Where a servo's flat three-core lead, 5.1 x 1.7 mm, leaves the case, this part keeps dust out and protects the lead from the edge of the wall as it is bent to either side. It sits in a notch in the rim of a 1.75 mm plastic wall: 6.8 mm wide at the open top, 6.45 mm at the bottom and 3.3 mm deep, closed from above by a second case part when the screws are tightened. Greased gears and oil-filled bearings run in the same case, the air is at 0 to 40 °C, and 100,000 are used a year.

It has to seal against two case parts and the lead, and bend with the lead, so it is rubber. Nitrile is chosen because oil and grease are close by. It is pressed between two mould halves round a flat core that leaves the slot for the lead.

The body in the notch is 6.8 mm wide and 3.6 mm high. Closing the case squeezes it by 0.3 mm, and the narrowing notch wedges its sides. A flange on each side of the wall, 1 mm thick, holds it in place. The inner one is larger, 8.6 x 5.1 mm, so a pull on the lead does not draw it out.

The slot is 4.9 x 1.5 mm, 0.2 mm under the lead each way, so it grips. Outside, a 4.1 mm sleeve spreads the bend. It has a slight waist at the flange, where about 0.8 mm of rubber remains round the lead.

The model, in build123d:

```python
"""Grommet. On the lead's axis, x = 0 at the outside of the case wall."""

from build123d import *

EDGE_R = 0.3
SKIRT = 0.85
LIP_T = 0.8
LIP_PLAY = 0.1
LIP_WALL = SKIRT + LIP_PLAY + LIP_T
CORE_D = 1.7
NOTCH_W, NOTCH_H, GROMMET_SQUEEZE, LEAD_GRIP, KEEPER = 6.8, 3.3, 0.15, 0.2, 0.9
FLANGE_W, FLANGE_H, FLANGE_T, SLEEVE_L, SLEEVE_WAIST = 7.6, 4.1, 1, 4.1, 0.3

with BuildPart() as grommet:
    for start, length, width, height in (
        (0, LIP_WALL, NOTCH_W, NOTCH_H + 2 * GROMMET_SQUEEZE),
        (LIP_WALL, FLANGE_T, NOTCH_W + 2 * KEEPER, NOTCH_H + 2 * KEEPER),
        (0, -FLANGE_T, FLANGE_W, FLANGE_H),
    ):
        with BuildSketch(Plane.YZ.offset(start)):
            RectangleRounded(width, height, 2 * EDGE_R)
        extrude(amount=length)
    # the sleeve widens from a waist at the flange
    for x, waist in ((-FLANGE_T, SLEEVE_WAIST), (-FLANGE_T - SLEEVE_L, 0)):
        with BuildSketch(Plane.YZ.offset(x)):
            RectangleRounded(NOTCH_W - waist, NOTCH_H + GROMMET_SQUEEZE - waist, 2 * EDGE_R)
    loft(ruled=True)
    with BuildSketch(Plane.YZ):
        SlotOverall(3 * CORE_D - LEAD_GRIP, CORE_D - LEAD_GRIP)
    extrude(amount=SLEEVE_L + FLANGE_T, both=True, mode=Mode.SUBTRACT)

result = grommet.part
```
